Job: the dead weight that keeps a pool cleaner's foot down, at least 0.3 kg of it, as low as the room allows. Datum: x up the cleaner's axis, z toward its back; the mounting face is z = -44.

A plastic skin about 2 mm thick will be moulded round the weight. For that, two 4 mm mould pins hold it from above, 34 mm apart along x, centred on x = 91. Skin and weight together enter a pocket above the mounting face, 67.8 × 29.2 mm, centred on x = 89 and 11 mm deep. Below the face they may fill 34 mm of width, up to x = 125 and down to z = -80. A disc turns aslant underneath, so the room begins at x = 53 at the face but only at x = 75 at z = -80, with a straight line between. In its upper end, right under the face, the skin has an open socket 2.5 mm deep, 20 mm wide and 5.5 mm high.

A 4.2 mm screw runs through at x = 91, parallel to z. Round it the skin needs a sleeve, which also takes a boss in the pocket, 9 mm wide at the face and 9.5 mm at its root. Chlorinated water may reach the weight, and bathers share that water. Jolts come several times a second. We build 20,000 a year.

Lead would be smaller, but it may not touch bathing water, and plain iron would rust. Stainless steel 316 is dense enough: about 43.5 cm³ × 8.0 g/cm³ = 0.35 kg.

The body is widest at the mounting face and narrows downward in a rounded belly to z = -73, which leaves the skin its room. Such a shape is costly to mill and needs no close fit, because the skin makes up the difference. So it is sand cast, and only the holes are drilled.

On top stands a plug of 61.4 × 24.6 mm that reaches into the pocket and puts steel where there would otherwise be air. A 13 mm bore at x = 91 leaves room for the plastic sleeve round screw and boss, so the screw never touches the casting. Two blind holes, 4 mm wide and 6 mm deep, take the mould's pins.

The model, in CadQuery:

```python
"""Ballast core."""

import math
import cadquery as cq

MOUNT_X = (53, 125)
MOUNT_Z = -44
SCREW_X = 91
JACKET_T = 2
BALLAST_CORE = [(-46, 57, 128, 14.9, 1), (-52, 61.1, 123.8, 14.6, 0.95), (-60, 67.1, 116.2, 13.7, 0.7), (-66, 72, 110.2, 12, 0.5),
                (-70, 75.8, 105.6, 10.3, 0.38), (-73, 79, 101.8, 8.4, 0.25)]
CORE_BORE_D = 13
CORE_PIN_D, CORE_PIN_PITCH, CORE_PIN_DEPTH = 4, 34, 6             # hold the core in the mould
SOCKET_SIZE = (2.5, 20, 5.5)
PLUG_X, PLUG_SIZE, PLUG_H = 88.5, (66, 28.6), 10.5                # the plug with its skin on; the pocket locates it


def slope(degrees):
    return math.tan(math.radians(degrees))


def oval(z, half, low, high, full):
    """A section between an ellipse (fullness 0) and a rounded box (1)."""
    mid, edges = (low + high) / 2, []
    near, corner = 0.4 + 0.6 * full, 0.785 + 0.215 * full
    for side, end, way in ((1, high, 1), (1, low, -1), (-1, low, 1), (-1, high, -1)):
        rise = end - mid
        poles = [(0, rise), (near, rise), (corner, corner * rise), (1, near * rise), (1, 0)]
        edges.append(cq.Edge.makeBezier([cq.Vector(mid + v, -side * u * half, z) for u, v in poles[::way]]))
    return cq.Wire.assembleEdges(edges)


def evenly(rows, count):
    """Rows at even steps, on curves that pass through the given ones and never overshoot them."""
    steps = [abs(b[0] - a[0]) for a, b in zip(rows, rows[1:])]
    rates = [[(v - u) / h for u, v in zip(a, b)] for a, b, h in zip(rows, rows[1:], steps)]
    slopes = [rates[0], *([2 * p * q / (p + q) if p * q > 0 else 0 for p, q in zip(a, b)] for a, b in zip(rates, rates[1:])), rates[-1]]
    out = []
    for i in range(count):
        run, k = i * sum(steps) / (count - 1), 0
        while k < len(steps) - 1 and run > steps[k]:
            run, k = run - steps[k], k + 1
        t, h = run / steps[k], steps[k]
        out.append([(1 + 2 * t) * (1 - t) ** 2 * a + t * (1 - t) ** 2 * h * p + t * t * (3 - 2 * t) * b + t * t * (t - 1) * h * q
                    for a, b, p, q in zip(rows[k], rows[k + 1], slopes[k], slopes[k + 1])])
    return out


def belly(rows):
    return cq.Solid.makeLoft([oval(z, half, low, high, full) for z, low, high, half, full in evenly(rows, 10)])


def ballast_casting():
    top = BALLAST_CORE[0][0]
    end = cq.Plane(origin=(MOUNT_X[1] - SOCKET_SIZE[0] - JACKET_T, 0, top), xDir=(0, 1, 0), normal=(1, 0, -slope(2)))
    plug = (
        cq.Workplane("XY", origin=(PLUG_X + 0.3, 0, top))
        .placeSketch(
            cq.Sketch()
            .rect(PLUG_SIZE[0] - 2 * JACKET_T - 0.6, PLUG_SIZE[1] - 2 * JACKET_T)
            .vertices()
            .fillet(3)
        )
        .extrude(PLUG_H, taper=2)
    )
    return (
        cq.Workplane(obj=belly(BALLAST_CORE))
        .cut(cq.Workplane(end).rect(100, 100).extrude(50))
        .union(plug)
    )


result = (
    ballast_casting()
    .faces(">Z").workplane(origin=(SCREW_X, 0, MOUNT_Z))
    .hole(CORE_BORE_D)
    .faces(">Z").workplane(origin=(SCREW_X, 0, MOUNT_Z))
    .rarray(CORE_PIN_PITCH, 1, 2, 1)
    .hole(CORE_PIN_D, CORE_PIN_DEPTH)
)
```
